Thirteen cables and air lines, a bundle 66 mm across, rise through the hollow first axis of a large robot and twist by up to 185° either way. We need the fixed guard that keeps them off the turning gears and the gear grease off them. It stands in an 80 mm H7 seat, 30 mm deep, in the cast-iron base. Measured up from the seat's shoulder, a gear with an 83 mm bore turns round it, then the lip of an 80 × 100 × 10 shaft seal runs on it from 200 to 210 mm, and the turning housing ends at 220 mm. A plastic bush with a wall of about 2 mm will line each cable exit. The housing turns at 80°/s; 300 are needed a year.

The seal and the gear settle the outside, and the bundle settles the inside. The tube is turned from S355 tube to 80.08 mm all the way up to a taper at its top, so the same diameter presses into the base and carries the seal's lip. That leaves about 1.5 mm to the gear all round.

The bore is 74 mm. With a 2 mm bush it leaves 70 mm for a 66 mm bundle. The remaining wall of 3 mm has little to carry, since the cables only rub and twist.

At 225 mm long the tube ends 5 mm above the turning housing, so the rim of the top bush stays clear of it. At 80°/s the lip slides at only 0.056 m/s, so the surface is left unhardened. Chamfers of 0.5 mm at the foot lead the tube into its seat, but the same chamfer at the top wouldn't lead it through the seal. The seal comes down over the top end with the housing, and the edge there would still be 79.08 mm across; an 80 mm seal needs about 75.5 mm, or its lip can catch and fold back. So the top 5 mm taper from 80.08 to 75.5 mm, about 25° a side. The taper begins at 220 mm, 10 mm above the seal. The bore's edge there is only deburred, which leaves a rim of 0.75 mm under the bush.

The part in build123d (millimetres):

```python
"""Cable tube."""

import math
from typing import NamedTuple
from build123d import *

class Seat(NamedTuple):
    """A machined ring between two diameters, from over a face to a depth under it; a groove, if it begins under the face."""
    face: Plane
    d: float
    inner: float
    depth: float = 0
    over: float = 5
    fit: bool = False  # H7, with a lead-in
    spots: tuple = ((0, 0),)


class Flat(NamedTuple):
    """A face that is machined within an outline."""
    face: Plane
    outline: list
    over: float = 5


class Notch(NamedTuple):
    """A V of 90 degrees that runs along x of a face."""
    face: Plane
    length: float = 10
    depth: float = 2


class Turned(NamedTuple):
    """Steps of (diameter, end) along z from 0, outside and inside, and grooves of (mouth diameter, root diameter, from, to)."""
    outside: list
    inside: list = []
    grooves: list = []
    tapers: list = []  # the corners (radius, z) of what a bevel or a relief takes away


X, Y, Z = Vector(1, 0, 0), Vector(0, 1, 0), Vector(0, 0, 1)


def face(origin, out, across=None):
    return Plane(origin, x_dir=across or (Y if abs(Vector(out).X) > 0.99 else X), z_dir=out)


LEAD_IN = 0.5
TIGHT = 0.02
TUBE_SEAL = (80, 100, 10)
TUBE_OD = TUBE_SEAL[0]
TUBE_ID = 74
TUBE_LENGTH = 225
TUBE_TIP, TUBE_TAPER = 75.5, 5  # the top end's diameter, and the length over which it leads the seal's lip on


def outline(corners, radius=0):
    """A sketch through corners, rounded by a radius."""
    turning = sum(a[0] * b[1] - a[1] * b[0] for a, b in zip(corners, [*corners[1:], corners[0]]))
    shape = Face(Wire.make_polygon(corners if turning > 0 else corners[::-1]))
    return shape.fillet_2d(radius, shape.vertices()) if radius else shape


def prism(on, sketch, height):
    return Solid.extrude(on * sketch, on.z_dir * height)


def spun(on, profile, radius=0):
    """A profile of (radius, height) revolved about a face's normal."""
    shape = outline(profile)
    if radius:
        shape = shape.fillet_2d(radius, [v for v in shape.vertices() if v.X > 0])
    return on * Solid.revolve(Plane.XZ * shape, 360, Axis.Z)


def rod(on, d, start, end, at=(0, 0)):
    return Solid.make_cylinder(d / 2, end - start, Plane(on.from_local_coords((*at, start)), on.x_dir, on.z_dir))


def sleeve(on, d, bore, start, end, at=(0, 0)):
    return rod(on, d, start, end, at).cut(rod(on, bore, start, end, at)) if bore else rod(on, d, start, end, at)


def tap_drill(holes):
    return round(holes.d - holes.pitch + 0.01, 1)


def drilled_depth(holes):
    return holes.depth + (0 if holes.through else 2 * holes.pitch)


def lead_in(seat):
    """The height of a seat's mouth over its face, and the width and depth of the chamfer there."""
    width = LEAD_IN * (2 if seat.depth > 12 else 1)
    return 0 if seat.depth else seat.over, width, width * math.sqrt(3)


def swept(cut):
    """What a seat, flat, notch or pattern of holes takes away."""
    if isinstance(cut, Flat):
        return [prism(cut.face, outline(cut.outline, 9), cut.over)]
    if isinstance(cut, Notch):
        mouth = Face(Wire([Edge.make_line((-cut.length / 2, 0), (cut.length / 2, 0))]).offset_2d(cut.depth + 1))
        return [cut.face * Solid.extrude_taper(face((0, 0, 1), -Z) * mouth, -Z * (cut.depth + 0.9), 45)]
    if isinstance(cut, Seat) and not cut.fit:
        return [sleeve(cut.face, cut.d, cut.inner, -cut.depth, cut.over, at) for at in cut.spots]
    if isinstance(cut, Seat):
        (mouth, width, depth), r = lead_in(cut), cut.d / 2
        top = [(r + 1.5 * width, mouth + depth / 2), (cut.inner / 2, mouth + depth / 2)]
        hole = spun(Plane.XY, [(cut.inner / 2, -cut.depth), (r, -cut.depth), (r, mouth - depth), *top])
    else:
        end = cut.depth + cut.through
        steps = [(cut.sink[0] / 2, cut.sink[2]), (cut.sink[0] / 2, -cut.sink[1]), (cut.d / 2, -cut.sink[1])] if cut.sink else [(cut.d / 2, 0.5)]
        steps.append((cut.d / 2, -end))
        if cut.pitch and not cut.through:
            steps += [(tap_drill(cut) / 2, -end), (tap_drill(cut) / 2, -drilled_depth(cut))]
        hole = spun(Plane.XY, [(0, steps[0][1]), *steps, (0, steps[-1][1] - 0.3 * cut.d * cut.pointed)])
    return [cut.face.location * Pos(at) * hole for at in cut.spots]


def machine(cuts):
    """Takes them off the part that is being built."""
    for cut in cuts:
        add(swept(cut), mode=Mode.SUBTRACT)


def stepped(steps, way):
    """The corners (radius, z) of a turned outside (way 1) or bore (way -1), with a lead-in on each outer edge."""
    corners, start = [], 0
    for k, (d, end) in enumerate(steps):
        r = d / 2
        first, last = k == 0 or (d - steps[k - 1][0]) * way > 0, k == len(steps) - 1 or (d - steps[k + 1][0]) * way > 0
        corners += [(r - way * LEAD_IN, start), (r, start + LEAD_IN)] if first else [(r, start)]
        corners += [(r, end - LEAD_IN), (r - way * LEAD_IN, end)] if last else [(r, end)]
        start = end
    return corners


def groove(grooves):
    for mouth, root, start, end in grooves:
        add(sleeve(Plane.XY, *((mouth + 1, root) if mouth > root else (root, mouth - 1)), start, end), mode=Mode.SUBTRACT)


TUBE_R = TUBE_OD / 2 + 2 * TIGHT
CABLE_TUBE = Turned([(2 * TUBE_R, TUBE_LENGTH)], [(TUBE_ID, TUBE_LENGTH)],
                    tapers=[[(TUBE_TIP / 2, TUBE_LENGTH), (TUBE_R, TUBE_LENGTH - TUBE_TAPER), (TUBE_R, TUBE_LENGTH)]])
shape = CABLE_TUBE
cuts = ()

bore = stepped(shape.inside, -1) if shape.inside else [(0, 0), (0, shape.outside[-1][1])]
bore[-2:] = [(TUBE_ID / 2, TUBE_LENGTH)]  # only deburred at the top, where a chamfer would thin the tapered rim
with BuildPart() as piece:
    with BuildSketch(Plane.XZ):
        Polygon(*stepped(shape.outside, 1), *bore[::-1], align=None)
    revolve(axis=Axis.Z)
    groove(shape.grooves)
    for corners in shape.tapers:
        add(spun(Plane.XY, corners), mode=Mode.SUBTRACT)
    machine(cuts)

result = piece.part
```
